1,000 a year: the input shaft of a small planetary joint drive, from motor rotor to first gear stage.

Take z = 0 at the bulkhead's face, with z toward the gears. Three planets (21 teeth, module 0.5, 20 degrees, shift -0.3) run from z = 0.1 to 3.1, with their centres 8.25 mm from the axis, in a fixed ring of 54 teeth. The shaft must turn 5.5 times for each turn of their carrier, whose face is at z = 3.2. A washer with a 7.8 mm hole fills z = -0.3 to 0. Behind it sit two ball bearings, 4 x 9 x 4 mm, from z = -0.3 to -8.3. The rotor's hub follows to z = -12.7, with a bore of 3.98 mm.

A fixed-length sensor rod, 2.38 mm thick, passes along the whole axis and must not touch. Torque peaks at 0.4 N m, at up to 3,630 rpm.

A ratio of 5.5 in a 54-tooth ring asks for 54 / 4.5 = 12 teeth. That few would be undercut, so I shift the profile out by 0.3 module, which the planets' -0.3 balances at 8.25 mm centres.

Pinion and shaft are one piece, since a separate pinion would have only 0.5 mm of wall under its teeth. The teeth are 3 mm wide, like the planets. Under them a 5 mm collar, 0.4 mm long, rests on the first bearing's inner ring through the washer's hole. The journal is 4.005 mm, pressed into both bearings and the hub, and ends flush with the hub's bore.

A 2.7 mm bore leaves the rod 0.16 mm all round and the journal a wall of 0.65 mm. At 0.4 N m its shear stress is about 40 MPa. I hob the teeth in 16MnCr5, case-harden them for wear, and grind the journal afterwards.

The model, in build123d:

```python
"""Small sun shaft. z = 0 is the bulkhead's face; the shaft is hollow for the output encoder's rod."""

import math
from dataclasses import dataclass
from functools import cache
from build123d import *

def polar(r, angle):
    return r * math.cos(math.radians(angle)), r * math.sin(math.radians(angle))


FLIP = Rot(180, 0, 0)
LEAD_IN = 0.3  # chamfer on seats, spigots and shaft ends


@dataclass(frozen=True)
class GearSet:
    """Two planetary stages with the same teeth in one fixed ring; the second is wider, for its torque."""
    name: str
    module: float
    sun: int
    planet: int
    ring_d: float
    carrier_d: float
    face: float  # of the second stage
    bush: tuple  # of its planets: bore, outside, length

    ring = property(lambda g: g.sun + 2 * g.planet)
    orbit = property(lambda g: g.module * (g.sun + g.planet) / 2)
    stage = property(lambda g: 1 + g.ring / g.sun)
    spline_d = property(lambda g: g.module * (g.sun + 2 * (SHIFT + SPLINE_ADDENDUM)))
    ring_l = property(lambda g: COLLAR_T + THRUST_T + g.face + CARRIER_T + FIRST_FACE + 4 * END_PLAY)
    sun_l = property(lambda g: CARRIER_T + END_PLAY + g.face)
    pin_d = property(lambda g: g.bush[0])
    pin_seat = property(lambda g: g.pin_d - 0.02)


SMALL = GearSet("Small", 0.5, 12, 21, 32, 22, 5, (3, 4.5, 5))  # 30.25 : 1
PRESSURE_ANGLE, SHIFT, BACKLASH = 20, 0.3, 0.02  # suns are shifted out, planets and rings in
SPLINE_ADDENDUM = 0.2
FIRST_FACE, CARRIER_T, END_PLAY, COLLAR_T, THRUST_T = 3, 2.5, 0.1, 1.3, 0.3
SHAFT_D, SHAFT_BORE, SHAFT_COLLAR_D, SHAFT_COLLAR_L = 4, 2.7, 5, END_PLAY + THRUST_T
HUB_END = 13.2
JOURNAL_D = SHAFT_D + 0.005  # k5
MAGNET_ROOM = 0.5
DOWN = (Align.CENTER, Align.CENTER, Align.MAX)


def turned(*profile):
    """The solid of a half section (radius, z) about the z axis."""
    with BuildPart() as body:
        with BuildSketch(Plane.XZ):
            Polygon(*profile, align=None)
        revolve(axis=Axis.Z)
    return body.part


@cache
def spigot(d, height, c=LEAD_IN):
    """A round boss with its lead-in, from z = 0 up."""
    return turned((0, 0), (d / 2, 0), (d / 2, height - c), (d / 2 - c, height), (0, height))


def flank_points(module, teeth, shift, thin, root, tip, count=3):
    """(radius, angle from the tooth's middle) along an involute flank; thin comes off the tooth at the pitch circle."""
    alpha = math.radians(PRESSURE_ANGLE)
    base = module * teeth / 2 * math.cos(alpha)
    half = (math.pi / 2 + 2 * shift * math.tan(alpha) - thin / module) / teeth + math.tan(alpha) - alpha
    low, high = (math.sqrt(max(r / base, 1) ** 2 - 1) for r in (root, tip))
    rolls = [low + (high - low) * k / (count - 1) for k in range(count)]
    return [(base * math.hypot(1, t), math.degrees(half - t + math.atan(t))) for t in rolls]


@cache
def gear_face(module, teeth, shift):
    """Involute spur teeth, one of them on +x."""
    root, tip = module * (teeth / 2 + shift - 1.25), module * (teeth / 2 + shift + 1)
    flank, pitch = flank_points(module, teeth, shift, BACKLASH, root, tip, 5), 360 / teeth
    (foot_r, foot), (_, top) = flank[0], flank[-1]
    with BuildSketch() as face:
        with BuildLine():
            for middle in (k * pitch for k in range(teeth)):
                for hand in (-1, 1):
                    Line(polar(root, middle + hand * foot), polar(foot_r, middle + hand * foot))
                    Spline([polar(r, middle + hand * a) for r, a in flank])
                CenterArc((0, 0), tip, middle - top, 2 * top)
                CenterArc((0, 0), root, middle + foot, pitch - 2 * foot)
        make_face()
    return face.sketch


g = SMALL

with BuildPart() as shaft:
    with BuildSketch(Plane.XY.offset(END_PLAY)):
        add(gear_face(g.module, g.sun, SHIFT))
    extrude(amount=FIRST_FACE, dir=(0, 0, 1))
    with Locations((0, 0, END_PLAY)):
        Cylinder(SHAFT_COLLAR_D / 2, SHAFT_COLLAR_L, align=DOWN)
    add(FLIP * spigot(JOURNAL_D, HUB_END - MAGNET_ROOM))
    Hole(SHAFT_BORE / 2)

result = shaft.part
```
